Folded A4 plans (297 wide, 210 high as they stand) are kept in a flat pocket on the back of a hobby cabinet. This is the pocket's outer wall.

Datum: the cabinet's centre line for width and the table for height, in mm.
- Three tabs from the cabinet's bottom, 40 long and 3 thick, at 0 and ±140, undersides at height 4. They end flush with this wall's outer face, and the plans stand on them.
- Two pocket ends, 3 thick, inner faces at ±151.5. Each has two tabs 12 high, centred at heights 20 and 60.
- A tray overhangs the pocket at height 288. Plans must lift straight out under it.

The load is a few sheets or a 3 mm cutting mat, under 5 N. The cabinet is 407 long. It is glued by the buyer and used indoors. Quantity: 3,000 a year.

The overhanging tray sets the height. Plans stand at 7 mm and reach 217 mm, so they can rise 71 mm before they touch. The wall's top is at 72 mm, 65 mm above their rest, so a sheet clears it with 6 mm to spare.

The wall is 3 mm plywood, laser-cut in one piece. Three slots take the bottom's tabs and four upright ones take the pocket ends, all with 0.25 mm of play for thick sheet. Glued in seven places, it needs no other fixing.

The length is 332 mm, which leaves 5.9 mm of wood outside the outer bottom slots. There is as much above the upper end slots. The lower edge reaches the table, so 3.9 mm of wood closes the slots underneath. The upper corners are rounded 2.5 mm.

The part in CadQuery (millimetres):

```python
"""Holder wall, drawn flat.

x runs along the cabinet from one end, so its centre line is at x = 203.5; y is the height above the table.
"""

import cadquery as cq

T = 3  # plywood
PLAY = 0.25  # of a tab in its slot, which then takes a sheet 8% over its thickness
CORNER_R = 2.5
LENGTH = 407
MID_Y = LENGTH / 2
BOTTOM_Z = 4
REAR_TAB, REAR_TABS = 40, [MID_Y + i * 140 for i in (-1, 0, 1)]  # the cabinet bottom's tabs
HOLDER_L = 332
HOLDER_H = 72
HOLDER_CLEAR = 303
HOLDER_Y = (MID_Y - HOLDER_CLEAR / 2 - T, MID_Y + HOLDER_CLEAR / 2)
HOLDER_TAB, HOLDER_TABS = 12, (20, 60)


result = (
    cq.Workplane("XY")
    .moveTo(MID_Y, HOLDER_H / 2)
    .rect(HOLDER_L, HOLDER_H)
    .pushPoints([(c, BOTTOM_Z + T / 2) for c in REAR_TABS])
    .rect(REAR_TAB + PLAY, T + PLAY)
    .pushPoints([(f + T / 2, c) for c in HOLDER_TABS for f in HOLDER_Y])
    .rect(T + PLAY, HOLDER_TAB + PLAY)
    .extrude(T)
    .edges("|Z")
    .edges(">Y")
    .fillet(CORNER_R)
)
```
